A 100 W servo motor lies inside a robot's elbow casting and drives the forearm's roll through a short belt. This part holds the motor and should lead its heat into the casting.

Datum: the motor's axis; z forward from its mounting face.
- Motor: 40 mm square, pilot 30, two M3 screws from behind on a 46 mm circle at 45° and 225°.
- Its pulley is 27 across and fills z = 7.5 to 17.5. The driven shaft is at (−8, 34.8). Belt pull is 59 N at most.
- Casting: two milled pads, 18 across, in the plane y = 21, with M5 threads at x = −42 and 26, both at z = 11.
- A bulkhead stands at z = 22.
- The belt must be tensioned by moving the motor along x, 2 mm each way.

The belt leaves toward the same side as the casting's pads, so the bracket has to straddle it: one foot on each side, with the belt between.

I mill it from 6061-T6, which conducts heat well and gives square faces in one piece. A 6 mm wall carries the motor in a 30 mm bore and leaves 1.5 mm to the pulley. The feet are 16 mm long, 12 mm thick and 18 mm deep, so they bear broadly on the pads and end 4 mm short of the bulkhead.

Each foot has a 5.5 mm slot with 4 mm of travel along x. The driven shaft lies mostly to the side, so a slide of 2 mm lengthens the belt's centres by only about 0.5 mm, which makes tension easy to set. The two M3 threads go right through the wall.

The model, in FreeCAD:

```python
"""J4 motor bracket."""

import math
import FreeCAD as App
import Part
from FreeCAD import Vector

CLEAR = {2.5: 2.9, 3: 3.4, 4: 4.5, 5: 5.5, 6: 6.6, 10: 11}
LEAD_IN = 0.4


def polar(r, angle, about=(0, 0)):
    return about[0] + r * math.cos(math.radians(angle)), about[1] + r * math.sin(math.radians(angle))


def bolt_circle(d, count, first=0, about=(0, 0)):
    return [polar(d / 2, first + 360 * k / count, about) for k in range(count)]


def polygon(points):
    """Corners (u, v, radius), all of them rounded."""
    corners = [Vector(u, v, 0) for u, v, r in points]
    count = len(points)
    arcs = []
    for k, corner in enumerate(corners):
        r = points[k][2]
        back = (corners[k - 1] - corner).normalize()
        ahead = (corners[(k + 1) % count] - corner).normalize()
        half_angle = back.getAngle(ahead) / 2
        reach = r / math.tan(half_angle)
        middle = corner + (back + ahead).normalize() * (r / math.sin(half_angle) - r)
        arcs.append((corner + back * reach, middle, corner + ahead * reach))
    edges = []
    for k, arc in enumerate(arcs):
        edges.append(Part.Arc(*arc).toShape())
        edges.append(Part.LineSegment(arc[2], arcs[(k + 1) % count][0]).toShape())
    return Part.Face(Part.Wire(edges))


# J4 motor
PILOT_D = 30
PCD = 46
SCREWS = 2
SCREW = 3

J4_MOTOR_DROP = 8
J4_BRACKET_HALF = 21
J4_BRACKET_WALL = 6
J4_BRACKET_DEPTH = 18
J4_FOOT = 12
J4_FOOT_LENGTH = 16
J4_FEET_APART = 68
J4_FOOT_SLOTS = [(side * J4_FEET_APART / 2 - J4_MOTOR_DROP, 11) for side in (-1, 1)]


def j4_bracket_outline():
    (left, _), (right, _), half, shoulder = *J4_FOOT_SLOTS, J4_BRACKET_HALF, J4_BRACKET_HALF - J4_FOOT - 1
    left, right = left - J4_FOOT_LENGTH / 2, right + J4_FOOT_LENGTH / 2
    return polygon([(-half, -half, 5), (half, -half, 5), (half, shoulder, 5.5), (right, shoulder, 1), (right, half, 1), (left, half, 1), (left, shoulder, 1), (-half, shoulder, 5.5)])


def j4_foot_slot(spot):
    x, z = spot
    r, reach = CLEAR[5] / 2, 4 / 2
    a, b = Vector(x - reach, 0, z - r), Vector(x + reach, 0, z - r)
    c, d = Vector(x + reach, 0, z + r), Vector(x - reach, 0, z + r)
    return Part.Face(Part.Wire([
        Part.LineSegment(a, b).toShape(),
        Part.Arc(b, Vector(x + reach + r, 0, z), c).toShape(),
        Part.LineSegment(c, d).toShape(),
        Part.Arc(d, Vector(x - reach - r, 0, z), a).toShape(),
    ]))


(left, _), (right, _) = J4_FOOT_SLOTS
p = j4_bracket_outline().extrude(Vector(0, 0, J4_BRACKET_DEPTH))

# Room between the feet and in front of them
inner_left, inner_right = left + J4_FOOT_LENGTH / 2, right - J4_FOOT_LENGTH / 2
height = J4_BRACKET_DEPTH - J4_BRACKET_WALL
p = p.cut(Part.makeBox(inner_right - inner_left, 100, height, Vector(inner_left, -50, J4_BRACKET_WALL)))
p = p.cut(Part.makeBox(120, J4_BRACKET_HALF - J4_FOOT + 50, height, Vector(-60, -50, J4_BRACKET_WALL)))

for spot in J4_FOOT_SLOTS:
    p = p.cut(j4_foot_slot(spot).extrude(Vector(0, J4_BRACKET_HALF, 0)))

# Motor bore, with its lead-in at the bottom face
p = p.cut(Part.makeCylinder(PILOT_D / 2, J4_BRACKET_WALL))
p = p.cut(Part.makeCone(PILOT_D / 2 + LEAD_IN, PILOT_D / 2, LEAD_IN))

# Motor screws
for x, y in bolt_circle(PCD, SCREWS, 45):
    p = p.cut(Part.makeCylinder(SCREW / 2, J4_BRACKET_WALL, Vector(x, y, 0)))

result = p.removeSplitter()
Part.show(result)
```
